A walking robot's shank consists of two 3.42 mm side plates with inner faces 25 mm apart, and this block joins them at the knee and turns on a 12 mm pin. From the pin's axis, with x down the shank, the plates have a 24 mm hole at the origin and 4.5 mm holes at (20, -1), (20, 10) and (34, 10) mm; outside them, plastic thrust washers face each other 32.6 mm apart. A 17 mm wide rod with a 12 mm eye radius pivots between the plates at (52, 0) and leaves towards negative y, at 40° to 150° from the x axis. The knee carries up to 4 kN, and sixty blocks are needed a year.

The pin swings under load, so the block carries two 12 × 16 × 10 needle cups pressed into one 15.96 mm bore. One through bore keeps them in line. I mill the block from 6061-T6 in the 25 mm width between the plates.

Round bosses, 23.97 mm across, pass through the plates' 24 mm holes and locate them on the pin's axis. They are 32.4 mm long overall, so they stand 0.28 mm outside each plate and take side load on their own faces, with 0.1 mm of play to each washer. The same faces stop a stepped mandrel when the cups are pressed in.

The body has a 16.5 mm radius round the pin and leans towards positive y, where two of its three M4 threads lie. That leaves the other side to the rod: at 150° the rod's edge passes the body with 26 - 8.5 - 16.5 = 1 mm to spare.

CAD program (CadQuery, mm):

```python
"""Knee block. Its bosses pass the shank plates and take the side load on their faces; a stepped mandrel stops there as it presses a needle cup in."""

import math
import cadquery as cq

FIT = 0.03  # play of a pilot or pin, taken off the shaft
PRESS = 0.02  # interference of a ball bearing or dowel in aluminium; a needle cup has twice that
NEEDLE = (12, 16, 10)
NEEDLE_SEAT = NEEDLE[1] - 2 * PRESS
KNEE_BOSS = 24
KNEE_HALF = 16.2
CORE_W = 25
KNEE_R = 16.5
KNEE_SCREWS = [(20, -1), (20, 10), (34, 10)]


def polar(r, angle):
    return r * math.cos(math.radians(angle)), r * math.sin(math.radians(angle))


def belt(wheel0, wheel1):
    """The outline of a taut belt round two circles (x, y, r)."""
    (x0, y0, r0), (x1, y1, r1) = wheel0, wheel1
    along = math.degrees(math.atan2(y1 - y0, x1 - x0))
    spread = math.degrees(math.acos((r0 - r1) / math.hypot(x1 - x0, y1 - y0)))

    def on_wheel(wheel, angle):
        x, y, r = wheel
        dx, dy = polar(r, angle)
        return x + dx, y + dy

    return (
        cq.Workplane("XY")
        .moveTo(*on_wheel(wheel0, along - spread))
        .lineTo(*on_wheel(wheel1, along - spread))
        .threePointArc(on_wheel(wheel1, along), on_wheel(wheel1, along + spread))
        .lineTo(*on_wheel(wheel0, along + spread))
        .threePointArc(on_wheel(wheel0, along + 180), on_wheel(wheel0, along - spread))
        .close()
    )


block = (
    belt((0, 0, KNEE_R), (*KNEE_SCREWS[2], 6))
    .extrude(CORE_W / 2, both=True)
    .union(cq.Workplane("XY").cylinder(2 * KNEE_HALF, (KNEE_BOSS - FIT) / 2))
    .faces(">Z")
    .workplane(origin=(0, 0, 0))
    .hole(NEEDLE_SEAT)
    .pushPoints(KNEE_SCREWS)
    .hole(4)
)

result = block
```
